A tug pulls a dead transporter by a flat tongue, 140 mm wide and 25 mm thick, that slides in behind a crosspiece. Design that crosspiece. It bridges two upright ribs whose inner faces are 145.3 mm apart and which stand 50 mm proud of a backing plate; nothing should project beyond the ribs. The tongue pulls outward with up to 28 kN, spread over its width. All the neighbours are welded structural steel, and eight pieces a year are wanted.

The ribs' height has to be shared between tongue and crosspiece. A 19.05 mm plate, flush with the ribs' outer edges, leaves 31 mm behind it, so the 25 mm tongue slides in with 6 mm to spare.

Taken as a simply supported beam, the piece carries 28 kN × (145.3 mm / 4 − 140 mm / 8) = 527 N m. At 45 mm deep, that gives 194 MPa in S355, a little over half its yield. The depth also gives a long weld to each rib.

It is a rectangle, laser-cut to fit between the ribs and then bevelled at both ends. The corners stay square so that the weld runs the full depth. Plain square ends would leave that weld no room: a bead on the flush outer face would project beyond the ribs, and a fillet behind would foul the tongue, which has under 3 mm each side. So both ends have a bevel of 8 mm at 45° along their outer edges, to be filled and ground flush; counting 6 mm of it as throat, 14 kN on 45 mm of weld gives 52 MPa.

CAD program (CadQuery, mm):

```python
"""Socket cap."""

import cadquery as cq

T1_2 = 12.7
T3_4 = 19.05
RIB_PITCH = 158
CAP_H = 45
CAP_BEVEL = 8  # at both ends, for welds that are ground flush with the ribs

size = (RIB_PITCH - T1_2, CAP_H)
t = T3_4

plate = (
    cq.Workplane("XY")
    .rect(*size)
    .extrude(t)
    .faces(">Z")  # the outer face is z = t
    .edges("|Y")
    .chamfer(CAP_BEVEL)
)

result = plate
```
